The return pulley of a belt drive turns on two ball bearings with a 12 mm bore. Their inner rings measure 17 mm outside and lie flush with the pulley's end faces. An M12 screw draws the inner rings together between two upright steel cheeks, with about 10 kN. The cheeks can be set anywhere along a slot. Something must stand between each inner ring and its cheek, so that the 70 mm pulley rim turns at least 2 mm clear. Eight a year.

The part passes the screw's clamp force into the inner ring and may touch nothing that turns. A plain ring does that. Its outside is 16 mm, just less than the inner ring's 17, so it cannot rub on the bearing's seal or outer ring. The bore is 12.5 mm, to slip over the screw.

That leaves 78 mm² of face, and 10 kN presses it with 128 N/mm², which steel bears and a plastic washer would not. The length is 3 mm: the rim clears the cheek by a millimetre more than asked, and the screw stays short between its supports.

It is drilled and parted from free-cutting bar in one chucking, so both faces come out parallel, then zinc plated.

The part in CadQuery (millimetres):

```python
"""Idler spacer."""

import cadquery as cq

CLEAR = {3: 3.4, 4: 4.5, 5: 5.5, 6: 6.6, 8: 9, 10: 11, 12: 12.5, 16: 17.5}  # clearance holes
SPACER_D, SPACER_L = 16, 3


def ring(d, bore, t):
    return cq.Workplane("XY").circle(d / 2).circle(bore / 2).extrude(t)


length = SPACER_L
d = SPACER_D
bore = CLEAR[12]

result = ring(d, bore, length)
```
